One gear case of a floor robot, 14.3 mm deep, is open on its inboard side and needs closing; 200,000 a year. Positions are (rearward, up) in mm from the wheel's axle, depths inboard from the case's open edge. The case's outline wraps circles of radius 19.5 at the axle, 14.6 at (−43.5, 17) and 5 at (−52, −1.5). It takes 2.2 mm screws at (21, 0), (−24, −15) and (−23, 27). The case swings on a Ø4 pin at (−52, −1.5); its own bore fits the pin only near the outboard end, so the cover must guide it at the inboard end. Two Ø2 gear pins need their free ends held: at (−37.6, 5.4), ending at depth 2.5, and at (−19.6, 5.3), ending at 1.7, with up to 40 N across it. The gear on the second pin has a Ø6 hub whose face lies 0.8 mm inside the open edge, and needs 0.2 mm of end play. A fixed wall stands at depth 4.7. Dust and damp must stay out.

Two gear pins rely on this cover to keep their gears in mesh, so it is made of the stiff, damp-proof PBT-GF30 and injection moulded, flat enough for a plain two-plate mould.

The plate is 2 mm thick and follows the case's outline, with three ears for the screws. The pins enter blind Ø2.1 mm holes, whose caps keep 0.8 mm of wall over the bottom so that grease stays in. At the second pin the pressure is at most 40/(2 × 2.3) = 9 MPa, even if the cover took all the load.

A Ø4.6 mm pad, 0.6 mm high, stands round the second pin on the inside. It leaves the gear 0.2 mm of play and touches only its hub.

At the swing pin a boss lengthens the Ø4.15 mm bore to 4.1 mm. It ends 0.6 mm short of the fixed wall, so it also limits how far the arm can slide sideways.

The joint with the case is a flat face, with about 100 mm of rim between two of the screws, so left bare it would not keep dust and damp out. The case's rim therefore gets a 1 mm bead of neutral-cure silicone before the cover is screwed on, laid on the gears' side of the screws and of the swing pin. The screws are tightened while the bead is wet, so that it spreads to a film and leaves the gear its play. A case that has been opened needs a new bead.

CAD program (CadQuery, mm):

```python
"""Right wheel cover. It is screwed down on a wet bead of neutral-cure silicone, which seals the case's rim."""

from math import acos, asin, atan2, cos, degrees, dist, radians, sin, tan
import cadquery as cq


def polar(r, angle, centre=(0, 0)):
    return centre[0] + r * cos(radians(angle)), centre[1] + r * sin(radians(angle))


def heading(a, b):
    return degrees(atan2(b[1] - a[1], b[0] - a[0]))


def apex(a, to_a, b, to_b, side):
    """The point to_a from a and to_b from b, on the left (1) or right (-1) of the line from a to b."""
    d = dist(a, b)
    return polar(to_a, heading(a, b) + side * degrees(acos((to_a**2 + d * d - to_b**2) / (2 * to_a * d))), a)


THIN = 2.0
DRAFT = 1.0
SMALL = dict(d=2.2, length=6.5, pilot=1.75, clear=2.6, coarse=3, boss=5.2)
GEAR_PIN = 2
PIN_PILOT = GEAR_PIN + 0.1
PIN_CAP = 4.6
PIN_FLOOR = 0.8
THRUST_PAD = 0.6
TYRE_W = 16
TRACK = 217
WHEEL_GAP = 1.2
CASE_Y = TRACK / 2 - TYRE_W / 2 - WHEEL_GAP
CASE_DEEP = 14.3
WHEEL_STAGES = [(0.5, 12, 40), (0.6, 12, 48), (0.7, 12, 46)]  # module, pinion, wheel
ARM_PIVOT = (-52, -1.5)
WHEEL_MOTOR = (-43.5, 17)
WHEEL_SPANS = [m * (a + b) / 2 for m, a, b in WHEEL_STAGES]
SECOND_GEAR = polar(WHEEL_SPANS[2], 165)
FIRST_GEAR = apex(SECOND_GEAR, WHEEL_SPANS[1], WHEEL_MOTOR, WHEEL_SPANS[0], 1)
WHEEL_PINS = [(FIRST_GEAR, PIN_FLOOR), (SECOND_GEAR, 0)]  # place, level of the foot
ARM = [(0, 0, 19.5), (*WHEEL_MOTOR, 14.6), (*ARM_PIVOT, 5)]
ARM_EARS = [((21, 0), (18, 0)), ((-24, -15), (-23, -12)), ((-23, 27), (-24, 24))]  # screw, and its root in the wall
HOUSING = (-59.6, 34.2, 80.3, 119.7)


def belt(circles):
    """The outline that runs anticlockwise round circles (x, y, r)."""
    pairs = list(zip(circles, circles[1:] + circles[:1]))
    ways = [heading(a, b) + degrees(asin((a[2] - b[2]) / dist(a[:2], b[:2]))) for a, b in pairs]
    outline = cq.Workplane("XY").moveTo(*polar(circles[0][2], ways[-1] - 90, circles[0]))
    for k, (a, b) in enumerate(pairs):
        sweep = (ways[k] - ways[k - 1]) % 360
        middle = polar(a[2], ways[k - 1] - 90 + sweep / 2, a)
        outline = outline.threePointArc(middle, polar(a[2], ways[k] - 90, a))
        outline = outline.lineTo(*polar(b[2], ways[k] - 90, b))
    return outline.close()


def slot(a, b, w):
    return belt([(*a, w / 2), (*b, w / 2)])


def lean(height, draft=DRAFT):
    return abs(height) * tan(radians(draft))


def boss(place, d, start, end):
    """A round post of diameter d at its foot."""
    high = abs(end - start)
    way = cq.Vector(0, 0, 1 if end > start else -1)
    return cq.Workplane(obj=cq.Solid.makeCone(d / 2, d / 2 - lean(high), high, cq.Vector(*place, start), way))


def hole(place, d, start, end):
    return cq.Workplane("XY", origin=(*place, start)).circle(d / 2).extrude(end - start)


cover = belt(ARM).extrude(THIN)
for at, root in ARM_EARS:
    cover = cover.union(slot(at, root, SMALL["boss"]).extrude(THIN))

cover = cover.union(boss(ARM_PIVOT, 8.6, THIN, CASE_Y - CASE_DEEP - HOUSING[2] - 0.6))
cover = cover.cut(hole(ARM_PIVOT, 4.15, 0, 6))

cover = cover.union(boss(SECOND_GEAR, PIN_CAP, 0, -THRUST_PAD))
for place, level in WHEEL_PINS:
    cover = cover.union(boss(place, PIN_CAP, THIN, THIN + level + PIN_FLOOR))
    cover = cover.cut(hole(place, PIN_PILOT, -THRUST_PAD, THIN + level))

for at, _ in ARM_EARS:
    cover = cover.cut(hole(at, SMALL["clear"], 0, THIN))

result = cover
```
